A toothed belt joins the two ball screws of a press brake's back gauge, and this part holds the idler that tightens it, inside a sheet guard at the right-hand screw. Measured from that screw's axis, the idler's M10 stud stands 61 mm inboard and must be adjustable from level with the axis to 36 mm below it; the only firm support is the front edge of a steel plate, from 34 mm outboard, behind the guard's 2 mm back, with the machine's frame at 54 mm. Between the guard's back and the pulley there are 8 mm, the guard's flat back is 112 mm high, and the screw's lock nut, 35 mm over its corners, passes through; the belt presses on the idler with an estimated 250 N, and 150 machines a year need one each.

The guard's 2 mm sheet alone would flex under the idler, so a stiffer plate has to bring the belt's force out to the steel edge beside it. There are 8 mm of depth. I use 6 mm plate, which leaves 2 mm to the turning pulley.

It is 139 x 104 mm. The height lets it lie flat between the guard's bends and puts two M6 screws 76 mm apart. The idler pulls 105 mm away from them, so each holds about 250 x 105 / 76 = 345 N against turning, besides its share of the direct load.

An upright slot, 11 mm wide with 36 mm between its end centres, takes the M10 stud over its whole adjustment. A 40 mm hole gives the lock nut about 2.5 mm all round.

The outer end stops 1 mm short of the frame. The part is flat, with holes that need no close fit, so laser cutting from mild steel S235 finishes it.

The model, in CadQuery:

```python
"""Idler bar, drawn where it sits in the machine: x from the machine's middle, y backward from the bend line, z up from the floor.
The right-hand screw's axis lies at x = 1246, z = 610; inboard is toward -x."""

import cadquery as cq


def about(middle, width):
    return middle - width / 2, middle + width / 2


SHEET = 2  # covers; every bend has an inside radius of one thickness
CLEAR = {4: 4.5, 5: 5.5, 6: 6.6, 8: 9, 10: 11, 12: 13.5, 16: 17.5, 20: 22, 24: 26, 30: 33}

FRAME_X, FRAME_T = 1330, 60  # side frames and cylinders
FRAME_IN = FRAME_X - FRAME_T / 2
GAUGE_PLATE_X = FRAME_IN - 20
GAUGE_PLATE_Y = (215, 1380)
BALL_X = GAUGE_PLATE_X - 34
BALL_Z = 610
GUARD_Y = (140, GAUGE_PLATE_Y[0])
GUARD_END = FRAME_IN - 1
IDLER_X = 1185
IDLER_SLOT = (574, 610)
IDLER_BAR_T = 6

back = GUARD_Y[1] - SHEET
bar_x = (IDLER_X - 25, GUARD_END)

bar = (
    cq.Workplane("XZ", origin=(0, back, 0))
    .moveTo(sum(bar_x) / 2, BALL_Z)
    .rect(bar_x[1] - bar_x[0], 104)
    .extrude(IDLER_BAR_T)
    .edges("|Y")
    .fillet(5)
    # idler slot
    .pushPoints([(IDLER_X, sum(IDLER_SLOT) / 2)])
    .slot2D(IDLER_SLOT[1] - IDLER_SLOT[0] + CLEAR[10], CLEAR[10], 90)
    .cutBlind(IDLER_BAR_T)
    # shaft way
    .pushPoints([(BALL_X, BALL_Z)])
    .circle(40 / 2)
    .cutBlind(IDLER_BAR_T)
    # guard screws
    .pushPoints([(FRAME_IN - 10, z) for z in about(BALL_Z, 76)])
    .circle(CLEAR[6] / 2)
    .cutBlind(IDLER_BAR_T)
)

result = bar
```
